Two lower side rails carry the base of a doll's bed, 20,000 a year in all, and a press of 133.5 N close to one side can land on a single rail. Each spans 491 mm between post faces and is held at both ends by a 3.5 mm screw reaching 26.5 mm in, with a 5 × 25 mm dowel 7 mm above it that lies half in the post. From the screws' axis, the 3 mm base has its underside 8 mm down and its edge 1.5 mm inboard of the rail's centre plane, with 0.5 mm of play either way, and it must slide in lengthwise after the rails are up; five 8 mm spindles, at 0, 89 and 178 mm from the middle, come down to 2 mm above the axis.

A groove holds the base without fasteners and doubles as the track along which it slides in, so it runs the rail's full length. It is 3.5 mm wide and 5 mm deep, in beech of 12 × 24 mm.

Below it a 4 mm lip carries the load. If the base spreads 133.5 N over 100 mm, the lip's root sees 133.5 × 5 / 267 = 2.5 MPa across the grain, where beech bears about 7. At mid-span, with groove and spindle hole both cut away, bending reaches about 38 MPa.

The holes are stacked to miss one another. At the ends, the dowel's hole (5.1 mm, 13 mm deep), the screw's 2.7 mm pilot and the groove keep about 3 mm of wood between them. The spindle holes, 8.1 mm wide and 10.5 mm deep, stop 6 mm above the groove.

CAD program (OpenSCAD, mm):

```openscad
// Bottom rail. The top rail with dowel holes, and a groove toward +x for the base.

$fn = 96;

POST = 19;
POST_Y = 255;
RAIL_T = 12;
RAIL_H = 24;
RAIL_R = 3;
RAIL_L = 2 * POST_Y - POST;
LOW_Z = 189;
SPINDLES = 5;
SPINDLE_PITCH = 89;
SPINDLE_HOLE = 8.1;
SPINDLE_DEPTH = 10.5;
SPINDLE_YS = [for (i = [0 : SPINDLES - 1]) (i - (SPINDLES - 1) / 2) * SPINDLE_PITCH];
PILOT_D = 2.7;
PILOT_L = 27;
DOWEL_UP = 7;
DOWEL_HOLE = 5.1;
DOWEL_IN = 13;
BASE_Z = LOW_Z - 8;
GROOVE_W = 3.5;
RAIL_GROOVE = 5;

eps = 0.01;

// A hole's cylinder, from the rail's end at -y (-1) or +y (1) inward.
module end_hole(end, z, diameter, depth) {
    translate([0, end * RAIL_L / 2, z])
        rotate([end * 90, 0, 0])
            translate([0, 0, -eps])
                cylinder(d = diameter, h = depth + eps);
}

// Along y, with the spindle holes up.
module top_rail() {
    difference() {
        rotate([90, 0, 0])
            linear_extrude(height = RAIL_L, center = true)
                offset(r = RAIL_R)
                    square([RAIL_T - 2 * RAIL_R, RAIL_H - 2 * RAIL_R], center = true);

        for (y = SPINDLE_YS)
            translate([0, y, RAIL_H / 2 - SPINDLE_DEPTH])
                cylinder(d = SPINDLE_HOLE, h = SPINDLE_DEPTH + eps);

        for (end = [-1, 1])
            end_hole(end, 0, PILOT_D, PILOT_L);
    }
}

module groove() {
    translate([RAIL_T / 2 - RAIL_GROOVE, -RAIL_L / 2 - eps, BASE_Z - LOW_Z])
        cube([2 * RAIL_GROOVE, RAIL_L + 2 * eps, GROOVE_W]);
}

difference() {
    top_rail();
    for (end = [-1, 1])
        end_hole(end, DOWEL_UP, DOWEL_HOLE, DOWEL_IN);
    groove();
}
```
